When the right key is in a lock cylinder, its tip pushes this small piece out of the turning plug and into a spindle, so that up to 1.5 Nm passes from one to the other; without a key it must lie wholly inside the plug. Along the common axis, the plug has a recess 7.2 mm across from Z -5.5 to its end at 0.7, with a keyway 2.4 mm wide open on one side of it and an 11 mm nose outside, and the key's tip stops at Z = -3.3, within 3.5 mm of the axis. The spindle begins at 0.7 with a 7.5 mm socket and, on the keyway's side, a notch 3 mm wide and 2.2 mm deep; a 5 mm spring in it pushes the piece back, and the spindle can yield 2.4 mm. A wire poked through the keyway must not get past or free it from the plug. 30,000 a year.

One constant outline along the axis does the whole job, which suits pressing from powder: sintered steel, hardened and blackened.

The outline is a 7 mm round, which fills the plug's recess and gives the key and the spring a face to push on, with a single lug 2.2 mm thick. The lug slides in the keyway with 0.1 mm a side and reaches 5.35 mm from the axis, just inside the plug's nose.

The length of 6 mm follows from both ends of its travel. Without a key it ends 0.2 mm inside the plug. With the key in it reaches Z = 2.7, so 2 mm of lug stands in the spindle's notch and 0.2 mm is left to the notch's floor.

If a wire pushes it as far as the spindle yields, 1.4 mm of lug is still in the keyway. It then only ties the spindle to a locked plug. Corners on the lug are rounded to 0.2 mm.

CAD program (FreeCAD, mm):

```python
"""Coupling. The key's tip pushes it into the spindle; its spring pushes it out. Even pushed as far as the spindle yields,
it shuts the plug's end and keeps its lug in the keyway, so it turns only with the plug.
Z = 0 here is the face that the key pushes; on the common axis it lies at Z = -5.5 without a key and at -3.3 with one."""

import FreeCAD as App
import Part
from FreeCAD import Vector

NOSE_D = 11
COUPLING_D = 7
COUPLING_L = 6
KEY_T = 2.2

lug = Part.makeBox(NOSE_D, KEY_T, COUPLING_L, Vector(-NOSE_D, -KEY_T / 2, 0)).common(
    Part.makeCylinder(NOSE_D / 2 - 0.15, COUPLING_L)
)

coupling = Part.makeCylinder(COUPLING_D / 2, COUPLING_L).fuse(lug).removeSplitter()
edges = [e for e in coupling.Edges if e.BoundBox.ZLength > COUPLING_L / 2 and e.CenterOfMass.x < 0]
coupling = coupling.makeFillet(0.2, edges)

result = coupling
Part.show(result)
```
